The extruded base of a saw's sliding table runs past both end walls of the cabinet, and at each end a bracket on the 2.5 mm wall must hold it down and let it be levelled. Measured from the wall's outer face and the cabinet's front, an M8 clamp bolt stands 28 mm out and 118 mm back, with a spacer 22 mm in diameter and 16 mm long between bracket and base, and an M8 jack bolt that pushes up on the base stands 28 mm out and 75 mm back; the wall's front corner is bent to an outside radius of 5 mm. As the slider passes its supports, a 45 kg panel and about 55 kg of slider and fences may put 100 × 9.81 = 980 N on one bracket, up or down, and 1200 brackets are needed a year for indoor use.

One flat plate can both clamp the base and carry its jack bolt. I cut it by laser from 6 mm mild steel and weld its long edge to a 6 mm pad on the wall.

It is 46 mm wide and with the pad stands out 52 mm, which leaves 24 mm beyond the bolts. Along the wall it is 160 mm long and starts 5 mm from the cabinet's front, where the bend ends, so the whole pad behind it lies on flat sheet. That length spreads the load: 980 N at 22 mm from the pad over 160 × 6² / 6 = 960 mm³ is 22 MPa on average at the root.

The wall alone is too weak for this plate. Where the sheet on one side of the weld takes the whole moment of 980 N at 28 mm, 160 × 2.5² / 6 = 167 mm³ gives 165 MPa on average, and because the clamp bolt stands 33 mm behind the plate's middle, about 165 × (1 + 6 × 33 / 160) = 370 MPa at the rear end; the sheet yields at 235 MPa. So I ask the cabinet's designer for a 6 mm steel pad at each end, 160 mm long and 40 mm high, between plate and wall. It reaches 14 mm above the plate, on to the end of the cabinet's 6 mm ledge, and is welded to the ledge and all round to the wall. Inside the cabinet, behind each pad, I ask for a 40 × 40 × 5 mm steel angle, 135 mm long, with one edge welded to the wall and the other to the ledge's underside. The model below is the plate alone, and leaves room for the pad.

Under a load down, the pad leads the moment into the ledge, which over a similar span is 6³ / 2.5³ = 14 times as stiff as the sheet and leaves the wall about 370 / 15 = 25 MPa. Pad and ledge meet over 135 mm, and the clamp bolt stands 45 mm behind the middle of that length, so the rear end sees 1 + 6 × 45 / 135 = 3 times the average. If the ledge takes the whole 980 × 28 = 27 400 N·mm, 135 × 6² / 6 = 810 mm³ gives 34 MPa on average and about 100 MPa at the rear end. The weld on the pad's top edge can be only 2 mm high, to stay below the base, so its throat is 1.4 mm. It pulls at least 4 mm above the ledge's lower edge: 27 400 / 4 = 6850 N over 135 × 1.4 = 189 mm² is 36 MPa on average and about 110 MPa at the rear end.

A load up pulls at the pad's lower edge instead, 36 mm below the ledge, with 27 400 / 40 = 685 N. Without the angle the sheet would carry 685 × 36 = 24 700 N·mm to the ledge, which over 167 mm³ is 148 MPa on average and about 330 MPa at the rear end. The angle reaches 4 mm lower than the pad and takes this moment: even the whole 27 400 N·mm over 135 × 5² / 6 = 563 mm³ is 49 MPa on average and about 150 MPa at the rear end.

The clamp bolt has a 9 mm clearance hole. The jack bolt's hole is tapped M8, and 6 mm gives it nearly five threads. Both holes go straight through, so the same piece turned over serves the other end of the cabinet. It is powder coated with the cabinet.

The model, in CadQuery:

```python
"""Base bracket. The origin is at the cabinet's middle and half the plate's thickness:
x = 296 is the wall's outer face and y = -330 the cabinet's front."""

import cadquery as cq

CAB_X = 296
CAB_Y = 330
PLATE_T = 6
PAD_T = 6  # the cabinet's steel pad between wall and plate
BRACKET_BOLT_X = 324
JACK_Y = -255
LEG_Y = -212


def make_base_bracket():
    return (
        cq.Workplane("XY", origin=(0, 0, -PLATE_T / 2))
        .moveTo(CAB_X + PAD_T, 5 - CAB_Y)
        .lineTo(CAB_X + 52, 5 - CAB_Y)
        .lineTo(CAB_X + 52, -165)
        .lineTo(CAB_X + PAD_T, -165)
        .close()
        .extrude(PLATE_T)
        .edges("|Z and >X")
        .fillet(6)
        .cut(
            cq.Workplane("XY")
            .center(BRACKET_BOLT_X, LEG_Y)
            .circle(9 / 2)
            .extrude(PLATE_T, both=True)
        )
        .cut(
            cq.Workplane("XY")
            .center(BRACKET_BOLT_X, JACK_Y)
            .circle(8 / 2)
            .extrude(PLATE_T, both=True)
        )
    )


result = make_base_bracket()
```
